This hub carries the rubber tread of a crawler's middle wheel, which comes into play when the machine crosses a ridge. It works in sewage and grit.

- Datum: the flat face of the drive boss on the axle; distances run along the axle.
- The boss is 44 mm across inboard of the datum. Outboard it has a 21.95 mm nose, 6 mm long, and four M4 threads on a 17 mm radius.
- The hull's cover lies 19 mm inboard of the datum.
- The tread starts 15 mm inboard and is 27 mm wide. It is 106 mm across for its first 8 mm, rounds off at a 10 mm radius to 98 mm across at 16 mm, then tapers to 70 mm at the outboard side. It is bonded to the hub and wants at least 8 mm of rubber at its blocks, except at the outboard edge.
- Load: 16 N·m of drive torque.
- 600 a year.

Everything but the screw holes is round, so the hub is turned from 6061 bar.

A 4 mm web sits on the boss, centred by a 22 mm bore. Four 4.5 mm holes pass the screws, which share 16 / 0.017 ≈ 940 N, or 235 N each.

The tread lies mostly inboard of the web. The rim therefore reaches 15 mm back over the boss as a skirt with a 4 mm wall. Its bore of 78 mm, narrowing to 62, stays well clear of the 44 mm boss, and its edge stops 4 mm short of the hull's cover.

Outside, the bonding face follows the tread: 86 mm across for 9 mm, then a cone down to 57 mm. That keeps 8 to 13 mm of rubber at the blocks, measured radially, thinning only in the last 2 mm outboard. The outboard recess is 51 mm across, room for screw heads and a key.

CAD program (OpenSCAD, mm):

```openscad
// Middle hub. z runs outboard from the skirt's edge; the datum, the boss's flat face, lies at z = 15.

$fn = 180;
eps = 0.01;

CLEARANCE_4 = 4.5;
MIDDLE_W = 27;
MIDDLE_X = 60;
MIDDLE_HUB_SEAT = [[43, 0], [43, 9], [28.5, 25], [28.5, MIDDLE_W]];  // the face that the rubber is bonded to
BOSS_X = 68;
BOSS_FLANGE = 7;
BOSS_NOSE_D = 22;
BOSS_SCREW_R = 17;
HUB_WEB = 4;
HUB_X = BOSS_X + BOSS_FLANGE;

web = HUB_X - MIDDLE_X;
bore_r = 25.5;
fillet_r = 1;

// Points of an arc about centre, from angle a to angle b.
function arc(centre, r, a, b, steps = 16) =
    [for (i = [0:steps]) let (t = a + (b - a) * i / steps) centre + r * [cos(t), sin(t)]];

// Places its children evenly on a circle about z.
module circle_of(radius, count, start = 45) {
    for (k = [0:count - 1])
        rotate([0, 0, start + 360 * k / count])
            translate([radius, 0, 0])
                children();
}

module hub() {
    difference() {
        rotate_extrude()
            polygon(concat(
                MIDDLE_HUB_SEAT,
                [[bore_r, MIDDLE_W]],
                arc([bore_r - fillet_r, web + HUB_WEB + fillet_r], fillet_r, 0, -90),
                [
                    [BOSS_NOSE_D / 2, web + HUB_WEB],
                    [BOSS_NOSE_D / 2, web],
                    [31, web],
                    [39, 7],
                    [39, 0]
                ]
            ));

        translate([0, 0, web - eps])
            circle_of(BOSS_SCREW_R, 4)
                cylinder(d = CLEARANCE_4, h = HUB_WEB + 2 * eps);
    }
}

hub();
```
